- Clamps 0.8 mm steel strip, guides punches and strips them, in a die section 521 x 500 mm.
- Datum: centre of the working face, x along the feed.
- Pins at (±216, ±227) run in bushes 25 mm outside, 16 mm long, with 28 x 5 mm collars.
- Pilots, 8 mm with 11 x 5 mm heads: (104, ±187), (249, ±187).
- Punches: 112 x 44 at (36, ±160); 10 x 220 at (86, 0); 8 x 56 at (143, 0), all with 3.5 mm corners; 5.97 mm round at (-41, ±187), (145, ±160).
- Lifter heads, 15.9 mm: x = -246, -216, -16, 54, 127, 194 at ±200. With the strip clamped, they must stop 13 mm above the die face.
- Formed bosses, 24 mm wide and 1.5 mm high: x = 145, 181, 217 at ±160.
- A backing plate, held by M8 screws at (0 and ±243, ±232), (-66, 0), (115, 0), brings 54 kN.
- 10 a year.

Its openings guide punches at every stroke and its face rubs on strip, so the plate is D2. It is milled and drilled soft, hardened, ground and wire eroded; the bush seats are jig ground last.

Profile openings are 0.04 mm larger than the punches a side, and round ones 0.02 mm. The 25 mm bush seats and 8 mm pilot seats are counterbored from the back, so a flat backing traps every collar.

Lifter pockets are 18 mm wide and 12.2 mm deep. Add 0.8 mm of strip and the heads stop at the required 13 mm. In an 18 mm plate that leaves a 5.8 mm floor. Over the fresh bosses, pockets of 27 mm are only 1.5 mm deep, so a boss is supported on top while it is pierced.

The M8 threads are cut before hardening. The face also has some 4 mm reliefs, 5 mm spot pockets and 6 mm through holes, and there are four M8 lifting threads.

CAD program (CadQuery, mm):

```python
"""Stripper 1."""

import cadquery as cq

STRIP_W, STRIP_T, STRIP_PLAY, PITCH = 390, 0.8, 2, 145  # the play takes over-width and camber
LINE = [PITCH * k for k in range(-4, 7)]  # where one panel meets the next
STATION = [x - 68 for x in LINE]
POINT_GUIDE, PUNCH_GUIDE = 0.02, 0.04  # stripper to round and profile punches, a side: more than the inner pins let it shift
PLAY = 0.03
SEAMS, SEAM_GAP, PLATE_W, EDGE = (-800, -278, 100, 524, 800), 1, 500, 1
STRIPPER_T = 18
COLLAR, COLLAR_H, COLLAR_FLOAT = 3, 5, 0.1  # larger than the body by, high, and below the plate's back by
PIN_INSET = 45
PIN_Y = 227
INNER_BUSH_D = 25
LIFTER_NECK = 8
LIFTER_HEAD = 11
GROOVE_H = 3
GROOVE_UNDER = 1
LIFTER_POCKET = (18, GROOVE_H - GROOVE_UNDER + LIFTER_HEAD - STRIP_T)
SHANK_D = 8
POINT_D = 6
EMBOSS_H = 1.5
BOSS_SEAT, SPOT_POCKET, KNOCK_D = (27, EMBOSS_H), (12, 5), 6
CORNER = 3.5


def rows(xs, *ys):
    """Places at each x, at each y on both sides of the strip's centre line."""
    return [(x, side * y) for x in xs for y in ys for side in ((-1, 1) if y else (1,))]


def repeat(offsets, places):
    return [(x + u, y + v) for x, y in places for u, v in offsets]


def inset(by):
    """The x of places so far in from both ends of each section."""
    return [x for a, b in zip(SEAMS, SEAMS[1:]) for x in (a + by, b - by)]


ENDS = list(zip(SEAMS, SEAMS[1:]))
MID = [(a + b) / 2 for a, b in ENDS]
LENGTH = [b - a - SEAM_GAP for a, b in ENDS]
SCREW_INSET = 18
PILOT_Y = 187
BOSS_Y = 160
BOSS_STEP = 36
SCREW_Y = PLATE_W / 2 - SCREW_INSET
PINS = rows(inset(PIN_INSET), PIN_Y)
SCREWS = rows(inset(SCREW_INSET) + MID, SCREW_Y)
SCREWS += rows((-605, -424, -215, 80, 185, 462, 660, 750), 0)
LIFTER_Y = (STRIP_W + STRIP_PLAY + LIFTER_NECK) / 2
LIFTERS = rows((-785, -755, -555, -485, -412, -345, -262, -170, -120, -22, 27, 125, 315, 415, 498, 560, 605), LIFTER_Y)
PILOTS = rows(LINE[1:9], PILOT_Y)
PANEL_BOSSES = rows((-BOSS_STEP, 0, BOSS_STEP), BOSS_Y)
FRESH_BOSSES = repeat(PANEL_BOSSES, rows(STATION[2:3], 0))
PILOT_HOLES, BOSS_HOLES = rows(LINE[:1], PILOT_Y), rows((STATION[2] - BOSS_STEP, STATION[3] + BOSS_STEP), BOSS_Y)
PIERCINGS = PILOT_HOLES + BOSS_HOLES
BOSS_SEATS = sorted({*FRESH_BOSSES, *BOSS_HOLES})
SPOTS = repeat(rows([-62], 100) + rows([-49], 118) + [(-62, 63), (-49, 38), (-62, -12)], rows(STATION[9:], 0))
SPOTS += rows([470], 103) + rows([-572, 595], 165) + [(483, 38), (595, 15), (595, -78), (608, 82), (-563, 0), (-555, -62)]
SPOTS += rows([-322], 120) + rows([-195], 125) + rows([-130], 165) + rows([452], 110) + rows((-345, -52), 0)
SPOTS += [(-408, -40), (452, 50), (452, -20), (585, 38)]
SPARE_POCKETS = rows([-530], LIFTER_Y)
KNOCK_INSET, KNOCK_STEP, KNOCK_Y = 70, 45, 238
JACK_D, FACE_JACKS, BACK_JACKS = 8, rows(inset(KNOCK_INSET), KNOCK_Y), rows(inset(KNOCK_INSET + KNOCK_STEP), KNOCK_Y)
KNOCK_OUTS = BACK_JACKS + rows(inset(KNOCK_INSET + 2 * KNOCK_STEP)[:-2], KNOCK_Y)
KNOCK_OUTS += (rows([-778], 60, 110) + rows([-538, -430, -175, -87, 85, 290, 410, 550], 84) + rows([-332, 132, 500], 58)
               + rows([-490, -240, -87, 368, 772], 0) + rows([-250, 85, 368, 660, 772], 122) + rows([168], 108) + rows([-400], 182)
               + [p for p in FRESH_BOSSES if p not in BOSS_HOLES])
PUNCHES = {
    "Boss punch": ((112, 44), rows([STATION[1]], BOSS_Y)),
    "Long slot punch": ((10, 220), [(STATION[1] + 50, 0)]),
    "Short slot punch": ((8, 56), [(STATION[2] - 38, 0)]),
}
STRIPPER_SEATS = [(PINS, INNER_BUSH_D), (PILOTS, SHANK_D)]
STRIPPER_BORES = STRIPPER_SEATS + [(PIERCINGS, POINT_D - PLAY + 2 * POINT_GUIDE)]
STRIPPER_POCKETS = [(LIFTERS + SPARE_POCKETS, LIFTER_POCKET), (BOSS_SEATS, BOSS_SEAT), (SPOTS, SPOT_POCKET)]
RELIEF_DEPTH = 4
STRIPPER_RELIEFS = [((30, 100), rows(STATION[:1], 70)), ((100, 8), rows([-660], 190)),
                    ((100, 10), rows(STATION[2:3], 138)), ((8, 105), [(-730, 0)]),
                    ((8, 70), rows([-730], 146) + rows([-586], 86)), ((8, 220), rows((-307, -162), 0))]


def on(n, places, reach=0):
    """The places on section n, or within reach of it, from that section's middle."""
    return [(x - MID[n], y) for x, y in places if abs(x - MID[n]) < LENGTH[n] / 2 + reach]


def pocket(places, length, width, depth, by=0):
    """Round-cornered cutters, grown by a margin, upward from the underside."""
    return (
        cq.Workplane("XY")
        .pushPoints(places)
        .rect(length + 2 * by, width + 2 * by)
        .extrude(depth)
        .edges("|Z")
        .fillet(CORNER + by)
    )


def holes(places, z, d, depth):
    """Flat-bottomed holes: downward from the height z, or upward from the underside if z is 0."""
    return (
        cq.Workplane("XY", origin=(0, 0, z - depth if z else 0))
        .pushPoints(places)
        .circle(d / 2)
        .extrude(depth)
    )


def seat(d):
    """Diameter and depth of the counterbore for a collar."""
    return d + COLLAR + 1, COLLAR_H + COLLAR_FLOAT


n = 0

plate = (
    cq.Workplane("XY")
    .box(LENGTH[n], PLATE_W, STRIPPER_T, centered=(True, True, False))
    .edges("#Z")
    .chamfer(EDGE)
)

for (length, width), places in PUNCHES.values():
    plate = plate.cut(pocket(on(n, places, length / 2), length, width, STRIPPER_T, PUNCH_GUIDE))
for (length, width), places in STRIPPER_RELIEFS:
    plate = plate.cut(pocket(on(n, places, length / 2), length, width, RELIEF_DEPTH))
for places, d in STRIPPER_BORES + [(FACE_JACKS, JACK_D), (KNOCK_OUTS, KNOCK_D), (SCREWS, 8)]:
    plate = plate.cut(holes(on(n, places), 0, d, STRIPPER_T))
for places, d in STRIPPER_SEATS:
    plate = plate.cut(holes(on(n, places), STRIPPER_T, *seat(d)))
for places, (d, depth) in STRIPPER_POCKETS:
    plate = plate.cut(holes(on(n, places, d / 2), 0, d, depth))

result = plate
```
